People lift this 255 g desk cube by its two side walls, which also stop a ball that rolls on the lid. Both walls are the same. Measure from the wall's middle at table height: x along the wall, y up, in mm.

- The wall stands on the floor at y = 2, and its top is level with the others at y = 80.
- Front and rear walls: inner faces at x = ±33, outer faces at ±35. Each has a recess in its edge from y = 19 to 58, 2 deep, to lock with this wall.
- Shelf: underside at y = 66 and 2 thick, with tabs 10 wide at x = ±25 that reach 2 past this wall's inner face.
- A hard set-down puts 50 N through the two side walls together.
- The inside must be visible through it.
- 40 are needed a year, without moulds.

Forty flat, see-through walls a year suit laser-cut acrylic. The sheet is 2 mm thick, so the shelf's tabs end flush outside.

The body is 66 mm wide and fits between the front and rear walls. A finger in the middle of each edge widens it to 70 mm and fills the neighbour's recess. The finger is 38.7 mm high in a recess of 39, which leaves 0.15 mm at each end for the dry fit.

Each corner bonds on two faces at right angles: the body's end above and below the finger, 39 x 2 mm, and the finger's inner face, 38.7 x 2 mm. That makes about 155 mm². A 50 N shock shared by four corners gives 12.5 N each, or 0.08 MPa, which is little for solvent cement.

Two slots of 10.3 x 2.3 mm hold the shelf's tabs. The wall is symmetrical about its upright middle line and has no milled face, so one cut file serves both sides.

The part in CadQuery (millimetres):

```python
"""Side wall."""

import cadquery as cq

WIDTH = 70
HEIGHT = 80
SHEET = 2                           # set to the sheet as measured
INSIDE = WIDTH - 2 * SHEET
FINGER_LOW, FINGER_HIGH = 19, 58    # the side walls' finger lies between these heights
JOINT_PLAY = 0.3                    # of fingers and tabs; the cement holds on the faces beside them, which touch
SHELF_Z = 66                        # underside
TAB = 10
TAB_PITCH = 50


def wall_outline(middle_finger, foot):
    """A wall's flat, from the height foot: corner fingers and the shelf's two slots. The side walls have the middle finger."""
    finger_middle, finger = (FINGER_LOW + FINGER_HIGH) / 2, FINGER_HIGH - FINGER_LOW
    flat = (
        cq.Sketch()
        .push([(0, (foot + HEIGHT) / 2)])
        .rect(INSIDE if middle_finger else WIDTH, HEIGHT - foot)
        .reset()
    )
    if middle_finger:
        flat = flat.push([(0, finger_middle)]).rect(WIDTH, finger - JOINT_PLAY).reset()
    else:
        flat = (
            flat.push([(-WIDTH / 2, finger_middle), (WIDTH / 2, finger_middle)])
            .rect(2 * SHEET, finger, mode="s")
            .reset()
        )
    slot_height = SHEET + JOINT_PLAY
    slot_middle = SHELF_Z + slot_height / 2
    return (
        flat.push([(-TAB_PITCH / 2, slot_middle), (TAB_PITCH / 2, slot_middle)])
        .rect(TAB + JOINT_PLAY, slot_height, mode="s")
        .reset()
        .clean()
    )


wall = cq.Workplane("XY").placeSketch(wall_outline(middle_finger=True, foot=SHEET)).extrude(SHEET)

result = wall
```
